Body half of the hinge that lets a drone's rotor arm fold down. Distances run outward from the body's mounting face, along the arm's axis.

- Body: 42 x 50 mm face, 22 mm pilot seat 3.2 mm deep, four 4.5 mm holes on a 30 mm circle; screws come from inside through an 8 mm wall.
- Arm: 15.8 mm wide tongue of 7 mm radius on a 6 mm pin, at 45 mm and 8 mm below the axis. The arm's 36 mm end face stands at 55.5 mm. Travel 0 to 90 degrees down.
- A locking sleeve, 36.15 mm bore, slides over the joint. Its end must stop at 25 mm, pressed only from below the pin, and must not creep; a 33.5 x 1.5 O-ring is available.
- A plug of 8.2 x 15.6 mm passes through above the pin.
- Thrust 87 N upward at 465 mm.
- Wet; must drain. The arm's axis rises 4 degrees outward.
- 900 yearly.

Most of the faces are round about the arm's axis, so the fork is turned from 6061-T6 bar, then slotted, drilled and tapped. Anodising protects it.

A 21.94 mm pilot and a 40 mm flange locate it on the body, with four M4 threads 9.5 mm deep. The 36 mm barrel guides the sleeve. Inside, a 31 mm chamber saves weight and leaves a 2.5 mm wall: 87 N x 451 mm / 2,062 mm³ = 19 MPa.

The 16 mm slot takes the tongue. Its floor lies 7 mm behind the pin, so the tongue's flat lands there at 90 degrees. Above the pin the floor is open, 16 x 12 mm, for the plug.

Of a turned collar only a lug underneath is left, ending at 25 mm. The sleeve pushes on it below the pin and so lifts the arm against the end faces. The O-ring groove, 33.6 mm across, squeezes the cord by 15 %. A set screw holds the pin, and a 3 mm hole underneath drains the chamber.

The model, in FreeCAD:

```python
"""Fold fork."""

import math
import FreeCAD as App
import Part
from FreeCAD import Vector

M3 = (3, 0.5, 2.5)
M4 = (4, 0.7, 3.3)
FORK_TAP = (9.5, 12)
LEAD_IN = 0.5
FORK_PILOT_D, FORK_PILOT_L, FORK_BORE = 22, 3, 18
FORK_FLANGE_D, FORK_FLANGE_L, FORK_PCD = 40, 4, 30
FOLD_D, FORK_CHAMBER = 36, (14, 31, 31)  # the chamber lightens the fork: from, to, diameter
LOCK_LUG_D, LOCK_LUG_FROM, LOCK_LUG_ANGLE, LOCK_LUG_FLANK_R = 41, 18.5, 45, 6
DRAG_GROOVE = (32.5, 34.6, 33.6)
PIN_AT = 45
PIN_DROP = 8
PIN_D = 6
KNUCKLE_R = 10.5
TONGUE_R = 7
FORK_SLOT = 16
KNUCKLE_RELIEF = 0.5
SET_SCREW_Y = 11.5
BUTT = PIN_AT + KNUCKLE_R
LEAD_SLOT = (19, 9.6, 3.2)
FORK_WAY_H = 12  # the floor of the fork's slot is open from the axis up to this height, for the plug
DRAIN_D = 3
FORK_DRAIN_AT = 16
SLEEVE_FROM = 25

X_AXIS = Vector(1, 0, 0)
Y_AXIS = Vector(0, 1, 0)


def revolved(points):
    """A polygon of (x, radius) points, turned about the X axis."""
    corners = [Vector(x, r, 0) for x, r in points]
    face = Part.Face(Part.makePolygon(corners + corners[:1]))
    return face.revolve(Vector(0, 0, 0), X_AXIS, 360)


def turned(x, y, angle):
    c, s = math.cos(math.radians(angle)), math.sin(math.radians(angle))
    return (x * c - y * s, x * s + y * c)


def bolt_circle(pcd):
    return [turned(pcd / 2, 0, 45 + 90 * k) for k in range(4)]


def fork_profile():
    pilot, body, lug = FORK_PILOT_D / 2 - 0.03, FOLD_D / 2, LOCK_LUG_D / 2
    return [(-FORK_PILOT_L, pilot - LEAD_IN), (LEAD_IN - FORK_PILOT_L, pilot), (0, pilot), (0, FORK_FLANGE_D / 2), (FORK_FLANGE_L, FORK_FLANGE_D / 2),
            (FORK_FLANGE_L + 2, body), (LOCK_LUG_FROM, body), (LOCK_LUG_FROM + lug - body, lug), (SLEEVE_FROM, lug), (SLEEVE_FROM, body),
            (BUTT - LEAD_IN, body), (BUTT, body - LEAD_IN)]


def collar_way():
    """An arc-shaped slot with round ends, open round the lug."""
    flank = LOCK_LUG_FLANK_R
    way = FOLD_D / 2 + flank + 0.05
    angle = LOCK_LUG_ANGLE - 90
    ends = [turned(way - flank, 0, angle), turned(way, -flank, angle), turned(way + flank, 0, angle)]
    inner, tip, outer = [Vector(LOCK_LUG_FROM, y, z) for y, z in ends]
    inner_left, tip_left, outer_left = [Vector(LOCK_LUG_FROM, -y, z) for y, z in ends]
    wire = Part.Wire([
        Part.Arc(inner, tip, outer).toShape(),
        Part.Arc(outer, Vector(LOCK_LUG_FROM, 0, way + flank), outer_left).toShape(),
        Part.Arc(outer_left, tip_left, inner_left).toShape(),
        Part.Arc(inner_left, Vector(LOCK_LUG_FROM, 0, way - flank), inner).toShape(),
    ])
    return Part.Face(wire).extrude(Vector(SLEEVE_FROM - LOCK_LUG_FROM, 0, 0))


def fork_way(start):
    box = Part.makeBox(PIN_AT - TONGUE_R - start, FORK_SLOT, FORK_WAY_H, Vector(start, -FORK_SLOT / 2, 0))
    along = [e for e in box.Edges if e.BoundBox.YLength < 0.01 and e.BoundBox.ZLength < 0.01]
    return box.makeFillet(LEAD_SLOT[2], along)


def make_fold_fork():
    bore, (start, end, chamber), (near, far, root) = FORK_BORE / 2, FORK_CHAMBER, DRAG_GROOVE
    # its flange is bedded in sealant round the screws
    fork = revolved(fork_profile() + [(BUTT, bore), (end, bore), (end, chamber / 2), (start, chamber / 2), (start, bore), (-FORK_PILOT_L, bore)])
    fork = fork.cut(revolved([(near, root / 2), (near, FOLD_D), (far, FOLD_D), (far, root / 2)]))
    fork = fork.cut(collar_way())  # of the turned collar, only the lug underneath is left
    fork = fork.cut(Part.makeBox(FOLD_D, FORK_SLOT, 2 * FOLD_D, Vector(PIN_AT - TONGUE_R, -FORK_SLOT / 2, -FOLD_D)))
    fork = fork.cut(fork_way(end))  # the loom's plug passes straight over the tongue

    knuckle_z = KNUCKLE_RELIEF - PIN_DROP
    relief = Part.makeBox(FOLD_D, 2 * FOLD_D, FOLD_D, Vector(PIN_AT, -FOLD_D, knuckle_z - FOLD_D))
    relief = relief.cut(Part.makeCylinder(KNUCKLE_R, 2 * FOLD_D + 2, Vector(PIN_AT, -FOLD_D - 1, knuckle_z), Y_AXIS))
    fork = fork.cut(relief)
    fork = fork.cut(Part.makeCylinder(PIN_D / 2, 2 * FOLD_D, Vector(PIN_AT, -FOLD_D, -PIN_DROP), Y_AXIS))

    for y, z in bolt_circle(FORK_PCD):
        fork = fork.cut(Part.makeCylinder(M4[0] / 2, FORK_TAP[0], Vector(0, y, z), X_AXIS))
        fork = fork.cut(Part.makeCylinder(M4[2] / 2, FORK_TAP[1], Vector(0, y, z), X_AXIS))
    # the pin's set screw is reached with the arm folded
    fork = fork.cut(Part.makeCylinder(M3[0] / 2, KNUCKLE_R, Vector(BUTT - KNUCKLE_R, SET_SCREW_Y, -PIN_DROP), X_AXIS))
    fork = fork.cut(Part.makeCylinder(DRAIN_D / 2, 2 * 5, Vector(FORK_DRAIN_AT, 0, -FOLD_D / 2 - 5)))
    return fork.removeSplitter()


result = make_fold_fork()
Part.show(result)
```
